- A sleeve that slides along a helicopter's tail-rotor shaft and carries the parts that change blade pitch. It turns with the shaft at 6,210 rpm, so it only slides on it.
- Shaft: steel, ground to 7.99 mm.
- Datum: inboard face of a ball bearing, 10 x 19 x 5 mm, which sits on the sleeve from 0 to 5. Its inner ring is about 13 mm across at the face.
- Outboard of it a four-armed spider, bore 10 mm, fills 5 to 18.5.
- Bearing and spider must stay put in both directions.
- Travel: 6 mm each way. At mid-travel the gear case lies at -10.5 and the rotor hub at 33.5.
- Load: up to 170 N along the shaft, either way.
- Dusty, outdoors, little grease. 150 a year.

Between an 8 mm shaft and 10 mm bores only a 1 mm wall is left, which rules out a separate liner. The sleeve itself must be the bearing material, so I turn it from phosphor bronze.

The bore is 8.03 mm, 0.04 over the shaft, and 23.5 mm long. Nearly three diameters of guidance keep it from tilting and jamming when it is pushed.

A flange, 12.5 mm across and 2 mm thick, stops the bearing inboard without touching its seal. The body is 9.97 mm, which leaves room for retaining compound under bearing and spider. A groove of 9.5 mm just beyond the spider takes a snap ring, so the stack cannot leave even if the bond fails. The groove is the thinnest place: 170 N on 20 mm² is 8.5 MPa.

With 6 mm of travel both ends clear case and hub by over 2 mm.

The part in build123d (millimetres):

```python
"""Pitch slider, along z with outboard up; the bearing's inboard face, the brief's datum, lies at z = 31.5."""

from collections import namedtuple
from build123d import *

STAND = (Align.CENTER, Align.CENTER, Align.MIN)
Turning = namedtuple("Turning", "outer inner edge", defaults=((), 0.3))
B6800 = (10, 19, 5)
BOND = 0.03
SW10 = (9.5, 12.1, 0.8)
PLAY = 0.1
SHAFT_D = 8
SPIDER_Z = 46
SPIDER_T = 8
SLIDER_GROOVE = (SW10[0], SPIDER_Z + SPIDER_T / 2, SPIDER_Z + SPIDER_T / 2 + SW10[2] + PLAY)
SLIDER = Turning([(12.5, 29.5, 31.5), (B6800[0] - BOND, 31.5, SLIDER_GROOVE[1]), SLIDER_GROOVE, (B6800[0] - BOND, SLIDER_GROOVE[2], 53)], [(SHAFT_D + 0.03, 29.5, 53)], 0.2)


def contour(steps, edge):
    """(radius, z) along a turned outside; along a bore, with a negative edge."""
    points = [(d / 2, z) for d, z0, z1 in steps for z in (z0, z1)]
    (r0, z0), (r1, z1) = points[0], points[-1]
    return [(r0 - edge, z0), (r0, z0 + abs(edge)), *points[1:-1], (r1, z1 - abs(edge)), (r1 - edge, z1)] if edge else points


def half_section(shape):
    outer = contour(shape.outer, shape.edge)
    inner = contour(shape.inner, -shape.edge) if shape.inner else [(0, outer[0][1]), (0, outer[-1][1])]
    with BuildSketch(Plane.XZ) as sketch:
        Polygon(*outer, *inner[::-1], align=None)
    return sketch.sketch


def drill(holes):
    for hole in holes:
        with Locations(Plane(hole.at, z_dir=hole.along).offset(-0.5)):
            Cylinder(hole.d / 2, hole.depth + 0.5, align=STAND, mode=Mode.SUBTRACT)
            if hole.tap:
                Cylinder(hole.tap / 2, hole.tap_depth + 0.5, align=STAND, mode=Mode.SUBTRACT)


shape = SLIDER
holes = ()

with BuildPart() as part:
    revolve(half_section(shape), Axis.Z)
    drill(holes)

result = part.part
```
